- Carries the force of a lathe's stud nut past a turning hub and into the floor of a tool post.
- Datum: the floor's upper face, on the stud's axis; heights in mm.
- Stud: M16 or 5/8 inch, passes through. Its nut presses down with 70 kN; nut seat at 89 at most.
- Floor: tapped M20 x 1, open below; the lathe's slide lies at −11.
- Hub round this part: 24 bore, opening to a 26.6 well at 74.42; hub top at 78.2. This part keeps the hub from lifting, yet the hub must turn freely with the nut tight. Allow 0.04 for the floor's give and ± 0.06 for the three lengths involved.
- It goes in from above and must come out with hand tools for cleaning.
- Oil and some coolant. 2,000 a year.

This is a column under 70 kN, so strength sets the material: 42CrMo4, turned from bar, hardened and tempered to 34 HRC, with a yield of about 900 MPa.

The bore is 16.2 mm, which passes both studs. A 23.5 mm shank fits the hub's 24 mm bore. At the relief under the flange it is 22.9 mm, giving 70,000/206 = 340 MPa. The shoulder on the floor, 23.5 over 20 mm, sees 585 MPa.

The flange is 26 mm across, with its underside at 74.7 mm: 0.28 mm above the hub's well. The load shortens the shank by 0.11 mm, so play remains even at the worst tolerances. The top, at 79.2 mm, stands 1 mm above the hub and keeps the nut off it.

The thread ends 1 mm above the slide. Behind it a relief leaves only 1.2 mm of wall, which is acceptable because the nut's force goes through the shoulder. A 4 mm slot across the lower end takes a key from below.

The model, in FreeCAD:

```python
"""Sleeve."""

from math import cos, radians, sin, tan

import FreeCAD as App
import Part
from FreeCAD import Vector

FLOOR_Z = 11
BREAK = 0.3
RELIEF_W, RELIEF_DEPTH, RELIEF_R, RELIEF_RAMP = 2.5, 0.3, 0.6, 15  # DIN 509 E at ground shoulders
RELIEF_FLAT = RELIEF_W - RELIEF_DEPTH / tan(radians(RELIEF_RAMP))
STUD_HOLE = 16.2  # for the lathe's M16 or 5/8 inch stud
FLANGE_D, SLEEVE_TOP = 26, 90.2  # proud of the hub, so that the nut leaves the hub free
FLANGE_H, SLEEVE_D, SLEEVE_L = 4.5, 23.5, SLEEVE_TOP - FLOOR_Z
SLEEVE_M, SLEEVE_PITCH, SLEEVE_THREAD_L = 20, 1, 10  # with low-strength thread lock; the shoulder bears the nut's force
KEY_W, KEY_DEPTH = 4, 4  # slot for the key that tightens it


def neck(m, pitch):
    """Diameter and width of the relief behind a thread."""
    return m - 1.4 * pitch, 1.5 * pitch


neck_d, neck_w = neck(SLEEVE_M, SLEEVE_PITCH)
thread_chamfer = (SLEEVE_M - neck_d) / 2
bore_r = STUD_HOLE / 2
flange_r = FLANGE_D / 2
shoulder = SLEEVE_L - FLANGE_H
root = SLEEVE_D / 2 - RELIEF_DEPTH

# Half section in the XZ plane, from the bore's lower end to the relief's fillet
lower = Part.makePolygon([
    Vector(bore_r, 0, -SLEEVE_THREAD_L),
    Vector(neck_d / 2, 0, -SLEEVE_THREAD_L),
    Vector(SLEEVE_M / 2, 0, -SLEEVE_THREAD_L + thread_chamfer),
    Vector(SLEEVE_M / 2, 0, -neck_w),
    Vector(neck_d / 2, 0, -neck_w),
    Vector(neck_d / 2, 0, 0),
    Vector(SLEEVE_D / 2, 0, 0),
    Vector(SLEEVE_D / 2, 0, shoulder - RELIEF_W),
    Vector(root, 0, shoulder - RELIEF_FLAT),
    Vector(root, 0, shoulder - RELIEF_R),
])
fillet = Part.Arc(
    Vector(root, 0, shoulder - RELIEF_R),
    Vector(root + RELIEF_R * (1 - cos(radians(45))), 0, shoulder - RELIEF_R * (1 - sin(radians(45)))),
    Vector(root + RELIEF_R, 0, shoulder),
).toShape()
# Flange and bore, with their broken edges
upper = Part.makePolygon([
    Vector(root + RELIEF_R, 0, shoulder),
    Vector(flange_r - BREAK, 0, shoulder),
    Vector(flange_r, 0, shoulder + BREAK),
    Vector(flange_r, 0, SLEEVE_L - BREAK),
    Vector(flange_r - BREAK, 0, SLEEVE_L),
    Vector(bore_r + BREAK, 0, SLEEVE_L),
    Vector(bore_r, 0, SLEEVE_L - BREAK),
    Vector(bore_r, 0, -SLEEVE_THREAD_L),
])
profile = Part.Face(Part.Wire(lower.Edges + [fillet] + upper.Edges))
sleeve = profile.revolve(Vector(0, 0, 0), Vector(0, 0, 1), 360)

key_slot = Part.makeBox(SLEEVE_D, KEY_W, KEY_DEPTH, Vector(-SLEEVE_D / 2, -KEY_W / 2, -SLEEVE_THREAD_L))
sleeve = sleeve.cut(key_slot)

result = sleeve
Part.show(result)
```
